Behind the nose of a pool cleaner sits a coloured status lamp, and the owner must see it from the poolside. This part fills the opening in front of it.

The opening is an upright slot with round ends, 14 × 63 mm, in a black ASA shell 2.8 mm thick. Round the slot the shell's face is sunk by 0.8 mm over a wider panel. With z up from the floor and y rearward from the front axle, the unsunk face passes through y −44.8 at z 104, −38.0 at z 135.5 and −30.5 at z 167. Across the slot it is flat within 0.1 mm. The lamp stands about 40 mm behind.

Water is on both sides, so there is no pressure to hold, but a ladder's rail may knock the nose at 0.17 m/s. Expect sun and chlorine. It goes in from the front and stays for life. One for each of 40,000 robots a year.

Clear polycarbonate takes the bumps that would crack acrylic. Plain grades yellow and turn brittle in the sun, so it must be a UV-stabilised one. It is injection moulded and parted through its flange, along the shell's curve.

The flange overlaps the slot by about 3 mm all round and lies on the sunk panel, where it is glued. Because it bears on the shell from outside, a bump presses it home instead of pushing it in. Its face follows the shell's curve and stands 1.6 mm above the panel.

A collar fits into the slot through the shell's full thickness and centres the window while the glue sets. It is drafted 0.6°.

Solid, the middle would be 3.6 mm thick and prone to sink marks just where the light passes. A pocket in the front, 1.9 mm deep, leaves a pane of 1.7 mm.

The model, in CadQuery:

```python
"""Nose window."""

from functools import cache
from math import radians, tan
import cadquery as cq

DRAFT = 1
FIT_DRAFT = 0.6  # on the collar
SHELL_WALL, RIM_Z, SHELL_LOW = 2.8, 234, 88
SHELL_RIM = [(0, -12), (62, -10), (112, 2), (142, 29), (150, 70), (151, 115), (146, 180), (136, 249), (123, 291), (98, 316), (50, 322), (0, 323)]
SHELL_FOOT = [(0, -48), (72, -46), (131, -37), (168, -17), (182, 40), (185, 110), (182, 185), (174, 262), (160, 313), (122, 339), (62, 346), (0, 347)]
SHELL_BULGE = [2, 2.5, 4.5, 6.5, 6, 5, 5, 6, 7, 7, 6, 6]  # half way up
WINDOW_W, WINDOW_LOW, WINDOW_HIGH = 14, 104, 167
NOSE_SINK = 0.8


def slope(angle):
    return tan(radians(angle))


def both_sides(half):
    """The whole outline from its +u half, given from front to rear."""
    return [*half, *[(-u, *rest) for u, *rest in reversed(half) if u]]


def shell_section(z, inset):
    """The shell's plan at height z."""
    f = (RIM_Z - z) / (RIM_Z - SHELL_LOW)
    rows = both_sides([(a[0] + f * (b[0] - a[0]), a[1] + f * (b[1] - a[1]), 4 * f * (1 - f) * bulge)
                       for a, b, bulge in zip(SHELL_RIM, SHELL_FOOT, SHELL_BULGE)])
    points, rim = [cq.Vector(x, y, z) for x, y, _ in rows], [cq.Vector(x, y, 0) for x, y in both_sides(SHELL_RIM)]
    moved, lengths = [], [0]
    for k in range(-len(SHELL_RIM) + 1, len(SHELL_RIM) - 1):  # the seam lies behind
        way = ((points[k] - points[k - 1]).normalized() + (points[k + 1] - points[k]).normalized()).normalized()
        moved.append(points[k] + cq.Vector(0, 0, inset - rows[k][2]).cross(way))
        lengths.append(lengths[-1] + (rim[k + 1] - rim[k]).Length)
    seam = cq.Vector(moved[1].x / lengths[1], 0, 0)
    spline = cq.Edge.makeSpline([*moved, moved[0]], tangents=[seam, seam], parameters=lengths, scale=False)
    return cq.Wire.assembleEdges([spline])


@cache
def shell_body(inset=0):
    return cq.Solid.makeLoft([shell_section(z, inset) for z in (SHELL_LOW, (SHELL_LOW + RIM_Z) / 2, RIM_Z)])


def window_shape(grow):
    return (
        cq.Sketch()
        .rect(WINDOW_W + 2 * grow, WINDOW_HIGH - WINDOW_LOW + 2 * grow)
        .vertices()
        .fillet(WINDOW_W / 2 + grow - 0.1)
    )


def pad(grow, z0, z1, draft=DRAFT):
    """The window's shape extruded forward from z0 to z1, narrowing by the draft."""
    end = window_shape(grow - abs(z1 - z0) * slope(draft))
    return (
        cq.Workplane("XZ", origin=(0, -z0, (WINDOW_LOW + WINDOW_HIGH) / 2))
        .placeSketch(window_shape(grow), end.moved(cq.Location(cq.Vector(0, 0, z1 - z0))))
        .loft(ruled=True)
    )


def skin_layer(shape, outer, inner):
    """What lies of a shape between two depths under the shell's surface."""
    return shape.intersect(shell_body(outer)).cut(shell_body(inner))


def make_nose_window():
    flange = skin_layer(pad(3.2, 15, 55), NOSE_SINK - 1.6, NOSE_SINK - 0.03)
    collar = skin_layer(pad(0.12, 55, 15, FIT_DRAFT), NOSE_SINK - 0.7, SHELL_WALL)
    recess = pad(-1.8, 55, 15).cut(shell_body(NOSE_SINK + 0.3))
    return flange.union(collar).cut(recess)


result = make_nose_window()
```
